Panel builders close each terminal of our circuit breaker with one screw, using a cross or a flat driver, at 2.5 N m. It must never fall out, and should sit behind the case's face.

Distances run forward from the front face of the terminal's copper bar, with the terminal open. A pressure plate lies from 7.6 to 8.6 mm. It has a 2.8 mm hole, countersunk at 90° to 4 mm on the bar's side. The screw pushes this plate towards the bar and draws it back, without turning it. A floating steel frame, tapped M5 x 0.8, ends at 12.95 mm. The plate has to travel 9.4 mm relative to the frame. The case's front wall runs from 26.3 to 27.5 mm, with a 7.2 mm hole for the driver.

The pull is about 2500 / (0.2 × 5) = 2500 N. A breaker has four terminals and we sell 500,000 breakers, so plan for 2,000,000 a year.

At two million a year the screw is cold headed from C10C steel with a rolled thread. The push puts 2500 N / 14.2 mm² = 176 MPa in the thread, before the driver's twist.

From head to shoulder it measures 15.2 mm, so with the terminal open the head's underside stands at 8.6 + 15.2 = 23.8 mm. Down to the frame that is 10.85 mm. Less one pitch without thread under the head, the screw runs 10 mm, and the clamp needs 9.4.

The head is 7.8 mm wide behind a 7.2 mm hole, so it cannot come out. It is 2.6 mm high, with its edge rounded 1.2 mm, and its top lies 1.1 mm behind the case's face. It has a Pozidriv cross 2 mm deep and a slot 1 mm wide and 0.9 mm deep, for either driver.

Below the shoulder, a 2.6 mm spigot passes through the plate. Its end is peened out to 3.7 mm in the countersink, flush with the plate. The shoulder pushes the plate, the flared end pulls it back, and the screw turns freely in it.

CAD program (build123d, mm):

```python
"""Terminal screw. M5 with Pozidriv cross and slot; the spigot is peened behind the pressure plate.
Z runs forward from the head's underside, which stands 23.8 from the bar's front face with the terminal open."""

from build123d import *

slope = 0.6
head_d = 7.8
head_h = 2.6
head_r = 1.2
cross_depth = 2
slot_w = 1
slot_depth = 0.9
screw_d = 5
screw_l = 15.2
spigot_d = 2.6
plate_t = 1


def outline(*points, r=0):
    with BuildSketch() as s:
        Polygon(*points, align=None)
        if r:
            fillet(s.vertices(), r)
    return s.sketch


def rect(x0, y0, x1, y1, r=0):
    return outline((x0, y0), (x1, y0), (x1, y1), (x0, y1), r=r)


def pad(sketches, z0, z1, mode=Mode.ADD, angle=slope):
    """Extrudes from z0 to z1, narrowing by the mould's draft."""
    start = Plane((0, 0, z0), z_dir=(0, 0, z1 - z0))
    prisms = [Solid.extrude(Pos(0, 0, z0) * f, (0, 0, z1 - z0)) for s in sketches for f in s.faces()]
    add([p.draft(p.faces() - p.faces().filter_by(Plane.XY), start, angle) if angle else p for p in prisms], mode=mode)


def pocket(sketches, z0, z1, angle=slope):
    pad(sketches, z0, z1, Mode.SUBTRACT, angle)


def turned(*profile):
    with BuildPart() as p:
        revolve(Plane.XZ * outline(*profile))
    return p.part


def cross():
    arm, tick = rect(-2.2, -0.6, 2.2, 0.6), Rot(0, 0, 45) * outline((-2.4, 0), (0, -0.35), (2.4, 0), (0, 0.35))
    return arm + tick + Rot(0, 0, 90) * (arm + tick)


peened = True

r, end = spigot_d / 2, -screw_l - plate_t
tip = [(r, end + 0.55), (r + 0.55, end), (0, end)] if peened else [(r, end - 0.3), (0, end - 0.3)]
with BuildPart() as p:
    add(turned((0, head_h), (head_d / 2, head_h), (head_d / 2, 0), (screw_d / 2, 0), (screw_d / 2, -screw_l), (r, -screw_l), *tip))
    fillet(p.edges().filter_by(GeomType.CIRCLE).sort_by(Axis.Z)[-1], head_r)
    pocket(cross(), head_h, head_h - cross_depth, 0)
    pocket(rect(-head_d, -slot_w / 2, head_d, slot_w / 2), head_h, head_h - slot_depth, 0)

result = p.part
```
